The heater lead of a soldering robot's table, a 6 mm bundle, flexes through 235 mm of travel and must be anchored at the table's rear left corner. Take the M4 levelling screw there as datum, y to the rear and z = 0 at the underside of the 3 mm carriage plate that it passes through: the plate has a 5.3 mm hole at (8, -8), the table lies from z = 15 to 18 and ends at y = 32.5, and the screw ends at z = -17. A spring between plate and table, 16 mm long when free and of 12 N/mm, keeps the screw taut. An 11 mm high hand wheel, with its nut at the bottom, turns on the screw below the anchor and must keep a full grip when the corner is raised 2 mm. The lead's plugs, up to 14 x 12 mm, have to pass through, a snag can pull with 44 N along y, and 150 are made yearly.

The levelling screw already clamps this corner, so the anchor shares it and needs no screw of its own. Its foot is 4 mm thick: with the 11 mm wheel that makes 15 mm, and the 17 mm of screw leaves the 2 mm for raising the corner. A 5 mm pin in the plate's second hole stops it from turning.

The clamp is only as strong as the spring: 4 mm x 12 N/mm = 48 N, and 24 N with the corner raised 2 mm. A rearward pull of 44 N, 14 mm above the plate's underside, tips the foot about its front edge, 13 mm from the screw; reckoned without help from the screw's stiffness, 616 / 13 = 47 N must hold it. At normal height the foot just stays flat. With the corner raised, a full snag tips the foot and draws the table's corner down by about 0.7 mm. The neck, 83 mm behind the front edge, then sinks 0.7 x 83 / 13 = 4.5 mm, which leaves the pull an arm of 9.5 mm: 44 x 9.5 / 13 = 32 N, and the spring gives 24 + 0.7 x 12 = 32 N. The lead stays anchored.

The foot reaches back to a tower that stands clear behind the table. Plugs pass through a 16 x 14 mm opening under its roof. The lead is then tied to a half-round neck, where a 1 mm bead keeps the tie on.

It is printed in ABS on its foot, so the layers lie along the foot's bending. A pull of 44 N acts 16 mm above the foot's middle; over a section 24 x 4 mm that is 704 / 64 = 11 MPa, low for ABS. Roof and neck need supports.

The model, in CadQuery:

```python
"""Strain relief. x and y count from the levelling screw; z = 0 is the foot's underside, 4 mm below the carriage plate's underside."""

import cadquery as cq

CLEAR = {2.5: 2.7, 3: 3.4, 4: 4.5, 5: 5.5, 8: 8.5}  # clearance holes
BED_T = 3
RELIEF_T = 4
RELIEF_PIN, RELIEF_PIN_D = (8, -8), 5  # keeps the strain relief from turning
BED_LEAD_D = 6
TIE_T = 1


def rounded(width, depth, radius):
    return cq.Sketch().rect(width, depth).vertices().fillet(radius)


def half_disc(radius, origin, length):
    """The upper half of a disc, extruded toward the viewer."""
    return (
        cq.Workplane("XZ", origin=origin)
        .moveTo(-radius, 0)
        .threePointArc((0, radius), (radius, 0))
        .close()
        .extrude(length)
    )


RELIEF_AT = (-17, 58, 23)  # the tower's middle and top, from the rear left bed screw
NECK_R, NECK_L = 4.8, 8  # the half pipe that the heater's lead is tied to

x, y, top = RELIEF_AT
foot = (
    cq.Workplane("XY")
    .polyline([(13, -13), (13, 12), (x + 12, y - 14), (x + 12, y + 7), (x - 12, y + 7), (x - 12, y - 14), (-9, -13)])
    .close()
    .extrude(RELIEF_T)
    .edges("|Z and (not >Y)")
    .fillet(4)
    .edges("|Z and >Y")
    .fillet(2)
)
tower = cq.Workplane("XY", origin=(x, y, 0)).placeSketch(rounded(24, 14, 2)).extrude(top - 5)
flare = (
    cq.Workplane("XY", origin=(x, y, top - 7))
    .placeSketch(rounded(24, 14, 2), rounded(27, 17, 2).moved(cq.Location(cq.Vector(0, 0, 2))))
    .loft()
)
roof = cq.Workplane("XY", origin=(x, y, top - 5)).placeSketch(rounded(27, 17, 2)).extrude(5)
pin = cq.Workplane("XY").center(*RELIEF_PIN).circle(RELIEF_PIN_D / 2).extrude(RELIEF_T + BED_T - 0.4)
screw_hole = cq.Workplane("XY").circle(CLEAR[4] / 2).extrude(RELIEF_T)

# the lead's plugs pass under the roof
passage = cq.Workplane("XY", origin=(x, y, RELIEF_T)).box(16, 18, top - 5 - RELIEF_T, centered=(True, True, False))

neck_end = (x, y + 8.5 + NECK_L, top - 5)
neck = half_disc(NECK_R, neck_end, NECK_L)
bead = half_disc(NECK_R + TIE_T, neck_end, 2)  # a bead keeps the tie on
lead_hole = cq.Workplane("XZ", origin=(x, y - 9, top - 5)).circle(BED_LEAD_D / 2).extrude(-(18 + NECK_L))

result = (
    foot.union(tower)
    .union(flare)
    .union(roof)
    .union(pin)
    .cut(screw_hole)
    .cut(passage)
    .union(neck)
    .union(bead)
    .cut(lead_hole)
)
```
